Each shoe of a scooter's centrifugal clutch swings on one of these pins; we need 300,000 a year. The datum is the underside of the 3 mm drive plate that holds the pin, in a 7 mm hole. Round that hole the plate is flat to a radius of 6.2 mm.

Going down from there, the shoe's 8 mm bore runs from 1.9 to 17 mm and must keep a little end play. A tie plate with an 8.1 mm hole lies from 17 to 18.5 mm, held up by a standard 6 mm E-clip, 0.7 mm thick. Under the pin, the belt pulley comes up to 24 mm.

At 9,000 rpm the shoe pulls sideways with 2.5 kN, 9.5 mm below the plate. With the tie plate's help, 9 N m of bending is left at the plate. The pin must never work loose.

A pin that may never loosen is best riveted, which calls for a soft steel: C10C, cold-headed from wire, with the clip groove turned afterwards and a thin copper flash.

The 7 mm neck through the plate is the most stressed section. There 9 N m gives 9,000 / 33.7 = 267 MPa, which is near what this steel takes, so it needs an overspeed test. A 12 mm flange under the plate and a 12 mm riveted head above grip the plate and help the neck. The flange just fits the flat round the hole.

The flange is 1.5 mm thick and leaves the shoe 0.4 mm of end play. The bearing length is 7.9 mm in diameter, 0.1 mm under the shoe's bore.

The groove is 6 mm in diameter and 0.75 mm wide, and starts at 18.5 mm, right under the tie plate. Another 1.5 mm of pin backs the clip, so the end stands at 20.75 mm, clear of the pulley.

The model, in CadQuery:

```python
"""Pivot pin."""

import cadquery as cq

PLATE_T = 3
PLATE_Z = 59
CHAMFER = 0.5
SHOE_Z = 39
RIVET_D = 12
RIVET_H = 1.5
PIVOT_D, PIVOT_PLAY, TENON_D, PIVOT_FLANGE_D, PIVOT_FLANGE_T, PIVOT_END = 8, 0.1, 7, 12, 1.5, 1.5
SIDE_T = 1.5
CLIP_BORE = 6
CLIP_T = 0.7
CLIP_GROOVE_W = 0.75
UNDER_Z = PLATE_Z - PLATE_T
CLIP_Z = SHOE_Z - SIDE_T - CLIP_T


def turned(*points):
    """A solid of revolution about z, from (radius, z) corners."""
    return cq.Workplane("XZ").polyline(points).close().revolve(360, (0, 0, 0), (0, 1, 0))


def ring(bore, outside, height):
    return cq.Workplane("XY").circle(outside / 2).circle(bore / 2).extrude(height)


r, groove = (PIVOT_D - PIVOT_PLAY) / 2, CLIP_Z + CLIP_T - UNDER_Z
end = groove - CLIP_GROOVE_W - PIVOT_END
result = (
    turned((0, end), (r - CHAMFER, end), (r, end + CHAMFER), (r, -PIVOT_FLANGE_T), (PIVOT_FLANGE_D / 2, -PIVOT_FLANGE_T), (PIVOT_FLANGE_D / 2, 0),
           (TENON_D / 2, 0), (TENON_D / 2, PLATE_T), (RIVET_D / 2, PLATE_T), (RIVET_D / 2, PLATE_T + RIVET_H), (0, PLATE_T + RIVET_H))
    .faces(">Z").edges().fillet(0.8 * RIVET_H)
    .cut(ring(CLIP_BORE, PIVOT_FLANGE_D, CLIP_GROOVE_W).translate((0, 0, groove - CLIP_GROOVE_W)))
)
```
